This is the positive electrode of a small gel tank. It lies in a well beside the gel and leaves over the rim. Datum: x and y from the chamber's middle, z from the tank's underside, in mm.

- The well floor is at z 2.5. The gel spans y ±54.5 and needs an even field. The tank also takes a long gel, which spans y ±58.5.
- A cover fills each corner of the well. Behind it is a narrow upright passage at x -65.2, y ±58.2. A notch under it, 1 wide and 0.5 high, runs at 45° toward the well.
- At the front corner, a rim groove 1.6 wide with its floor at z 49 runs forward to y -62.2, then toward +x. A copper lead is soldered on there and potted.
- The rear end must stay captive.
- It carries 0.32 A in salt buffer near pH 8, and must neither dissolve nor taint it.
- 2,000 a year.

An anode in salt buffer dissolves common metals, so I use platinum, and as little as will do. A 0.25 mm wire about 195 mm long weighs 0.2 g. Its resistance is 0.106 x 0.195 / 0.049 = 0.42 ohm, so 0.32 A loses only 0.13 V.

The straight run on the floor is 110 mm, slightly longer than the 109 mm gel, which keeps the field even to its edges. The long gel is 117 mm wide, so the run stops about 3.3 mm short of each of its edges. The field is slightly weaker there near this electrode, and the outermost lanes may lag. At each end the wire turns 45° through the notch and rises behind the corner cover. The rear end stops at z 19, where the cover keeps it captive. The front end climbs to z 49.8, inside the groove and clear of its floor, and ends in a 10 mm tail for the solder joint.

The wire is formed by bending, with a radius of 0.8 mm at every corner.

The part in FreeCAD (millimetres):

```python
"""Anode."""

import math

import FreeCAD as App
import Part
from FreeCAD import Vector

WALL = 2.5
CHAMBER_X, CHAMBER_Y = 66.5, 59.5  # takes a long gel of 117 x 117
ARCH_Z = 19
GROOVE_Y = -62.2
WIRE_D, WIRE_BEND, WIRE_Z = 0.25, 0.8, 49.8
RISER_X, RISER_Y, WIRE_INSET = CHAMBER_X - 1.3, CHAMBER_Y - 1.3, 2.7
TAIL = 10


def electrode_path(side):
    """From behind the rear post, along the well's floor and up to the rim; side -1 is the anode."""
    x, run, z = side * RISER_X, side * (RISER_X - WIRE_INSET), WALL + WIRE_D / 2
    path = [(x, RISER_Y, ARCH_Z), (x, RISER_Y, z), (run, RISER_Y - WIRE_INSET, z), (run, WIRE_INSET - RISER_Y, z), (x, -RISER_Y, z), (x, -RISER_Y, WIRE_Z)]
    if side < 0:
        path.append((x, GROOVE_Y, WIRE_Z))
    return [*path, (x + TAIL, *path[-1][1:])]


def fillet_polyline(points, radius):
    """A wire through the points, with its corners rounded."""
    points = [Vector(*p) for p in points]
    edges = []
    start = points[0]
    for before, corner, after in zip(points, points[1:], points[2:]):
        u = (before - corner).normalize()
        v = (after - corner).normalize()
        half = u.getAngle(v) / 2
        setback = radius / math.tan(half)
        middle = corner + (u + v).normalize() * (radius / math.sin(half) - radius)
        arc_start, arc_end = corner + u * setback, corner + v * setback
        edges.append(Part.LineSegment(start, arc_start).toShape())
        edges.append(Part.Arc(arc_start, middle, arc_end).toShape())
        start = arc_end
    edges.append(Part.LineSegment(start, points[-1]).toShape())
    return Part.Wire(edges)


side = -1

path = fillet_polyline(electrode_path(side), WIRE_BEND)
profile = Part.Wire([Part.makeCircle(WIRE_D / 2, Vector(*electrode_path(side)[0]))])
wire = path.makePipeShell([profile], True, False)

result = wire
Part.show(result)
```
